- Middle reduction of a toy drive, turning freely on a fixed 2 mm steel pin.
- Levels run along the pin from the housing's seam, plus toward the front.
- Driver: nylon pinion, 10 teeth, module 0.4, profile shift +0.45, at 11.56 mm centres, level −2.0 to 1.8. This gear turns 4.8 times slower.
- Driven: nylon gear, 40 teeth, module 0.5, 21.2 mm across, at 12.84 mm centres, level 1.8 to 5.2. It turns 4 times slower again.
- Behind: the driver's crown teeth, reaching up to level −2.0.
- Thrust faces at levels −1.4 and 5.7.
- Stall: 41 mN m through this gear. Running speed 347 rpm.
- Greased; some carpet fluff.
- 600,000 a year.

Two ratios and two levels call for a double gear: 48 teeth behind, 10 in front, moulded in one piece so that no joint has to carry the torque. Both mates are nylon, so this one is acetal.

The large wheel is 2.2 mm thick. That leaves 0.9 mm to the crown teeth behind and 0.7 mm to the driven gear in front. Its negative profile shift makes up for the driver's positive one and holds the 11.56 mm centres. A 1.2 mm web inside the rim keeps the wall even, so the teeth shrink alike.

The small pinion is the loaded end: 41 mN m at 2.5 mm is 16 N. Shifted by half a module, its teeth are 0.97 mm thick at the foot, and over 3.4 mm of shared face they see about 27 MPa, under half of acetal's yield. The bore is 2.2 mm, and the hub ends leave 0.4 mm of end play.

The part in build123d (millimetres):

```python
"""Step gear."""

from collections import namedtuple
from math import acos, copysign, cos, degrees, pi, radians, sin, tan
from build123d import *

DRAFT = 1
BOSS_EDGE_R = 0.5
LEAD_IN = 0.3
CAP_D = 5
INSIDE_R = 0.3
LAND = 2.4
RELIEF = 0.15
Teeth = namedtuple("Teeth", "count module shift addendum thinning")
STEP_WHEEL_TEETH = Teeth(48, 0.4, -0.6, 1.05, 0.06)
STEP_PINION_TEETH = Teeth(10, 0.5, 0.5, 0.95, 0)
PRESSURE_ANGLE, DEDENDUM = radians(20), 1.25
FRONT_THRUST = 5.4
BACK_THRUST = -1.3
STEP_FACE = (-1.1, 1.1)
PIN_D = 2
WEB = 1.2
RIM = 1.3
BORE_LEAD = 0.2
RUNNING_PLAY = 0.2
SLOPE = tan(radians(DRAFT))
ON_BASE = (Align.CENTER, Align.CENTER, Align.MIN)
CENTRE = [(0, 0)]


def posts(places, d, root, tip, mode=Mode.ADD):
    """Round posts or pockets, d across at the root and drafted toward the tip."""
    with Locations(*[(x, y, root) for x, y in places]):
        Cone(d / 2, d / 2 - abs(tip - root) * SLOPE, abs(tip - root), rotation=(180 * (tip < root), 0, 0), align=ON_BASE, mode=mode)


def lead_ins(places, d, mouth, inward, lead=LEAD_IN):
    """Chamfers at the mouths of holes that run up (1) or down (-1)."""
    with Locations(*[(x, y, mouth) for x, y in places]):
        Cone(d / 2 + lead, d / 2, lead, rotation=(180 * (inward < 0), 0, 0), align=ON_BASE, mode=Mode.SUBTRACT)


def holes(places, d, mouth, end, lead=LEAD_IN, land=LAND, relief=0):
    """Cored holes: a lead-in at the mouth, a drafted guide (relieved before a press seat), and a straight land at the far end."""
    way, guide = copysign(1, end - mouth), max(abs(end - mouth) - land, 0)
    with Locations(*[(x, y, min(mouth, end)) for x, y in places]):
        Cylinder(d / 2, abs(end - mouth), align=ON_BASE, mode=Mode.SUBTRACT)
    if guide:
        posts(places, d + 2 * (relief + guide * SLOPE), mouth, mouth + way * guide, Mode.SUBTRACT)
    if relief:
        lead_ins(places, d, mouth + way * guide, way, relief)
    lead_ins(places, d, mouth, way, lead + relief + guide * SLOPE)


def bore(d, mouth, end, land=None):
    """A hub's bore, chamfered where its shaft enters."""
    holes(CENTRE, d, mouth, end, BORE_LEAD, land or abs(end - mouth), RELIEF if land else 0)


def polar(r, angle):
    return (r * cos(angle), r * sin(angle))


def edges_at(part, level):
    """The edges that lie flat at a level."""
    return part.edges().filter_by(lambda edge: all(abs((edge @ t).Z - level) < 1e-4 for t in (0, 0.4, 1)))


def bosses(places, d, root, top, edge_r=BOSS_EDGE_R):
    """Drafted bosses or pockets with a rounded edge at the top."""
    with BuildPart() as row:
        posts(places, d, root, top)
        fillet(edges_at(row, top), edge_r)
    return row.part


def base_r(teeth):
    return teeth.module * teeth.count / 2 * cos(PRESSURE_ANGLE)


def root_r(teeth):
    return teeth.module * (teeth.count / 2 + teeth.shift - DEDENDUM)


def half_tooth(teeth, r):
    """Half the angle that an involute tooth takes at radius r."""
    pressure = acos(min(base_r(teeth) / r, 1))
    at_pitch = (pi / 2 + 2 * teeth.shift * tan(PRESSURE_ANGLE) - teeth.thinning / teeth.module) / teeth.count
    return at_pitch + tan(PRESSURE_ANGLE) - PRESSURE_ANGLE - tan(pressure) + pressure


def gear_outline(teeth, level):
    """Involute teeth with round roots; the first points along x."""
    tip = teeth.module * (teeth.count / 2 + teeth.shift + teeth.addendum)
    foot = max(base_r(teeth), root_r(teeth) + 0.3 * teeth.module)
    radii = [foot + (tip - foot) * share for share in (0, 0.15, 0.4, 0.7, 1)]
    pitch = 2 * pi / teeth.count
    with BuildSketch(Plane.XY.offset(level)) as outline:
        with BuildLine(mode=Mode.PRIVATE) as tooth:
            rise = Spline([polar(r, -half_tooth(teeth, r)) for r in radii])
            fall = Spline([polar(r, half_tooth(teeth, r)) for r in reversed(radii)])
            ThreePointArc(rise @ 1, (tip, 0), fall @ 0)
            ThreePointArc(fall @ 1, polar(root_r(teeth), pitch / 2), polar(foot, pitch - half_tooth(teeth, foot)))
        make_face([edge.rotate(Axis.Z, degrees(k * pitch)) for k in range(teeth.count) for edge in tooth.edges()])
    return outline.sketch


def hub_roots(part, *levels):
    """The circles where a hub meets its web."""
    return [edges_at(part, level).filter_by(GeomType.CIRCLE).sort_by(SortBy.RADIUS)[0] for level in levels]


def webbed_wheel(teeth, back, front):
    """A toothed rim on a web in its middle."""
    with BuildPart() as wheel:
        extrude(gear_outline(teeth, back), front - back)
        recess = (front - back - WEB) / 2
        for face, floor in ((front, front - recess), (back, back + recess)):
            add(bosses(CENTRE, 2 * (root_r(teeth) - RIM), face, floor, INSIDE_R), mode=Mode.SUBTRACT)
    return wheel.part


middle = sum(STEP_FACE) / 2
with BuildPart() as gear:
    add(webbed_wheel(STEP_WHEEL_TEETH, *STEP_FACE))
    extrude(gear_outline(STEP_PINION_TEETH, middle), FRONT_THRUST - middle)
    posts(CENTRE, CAP_D, middle, BACK_THRUST)
    fillet(hub_roots(gear, middle - WEB / 2), INSIDE_R)
    bore(PIN_D + RUNNING_PLAY, BACK_THRUST, FRONT_THRUST)

result = gear.part
```
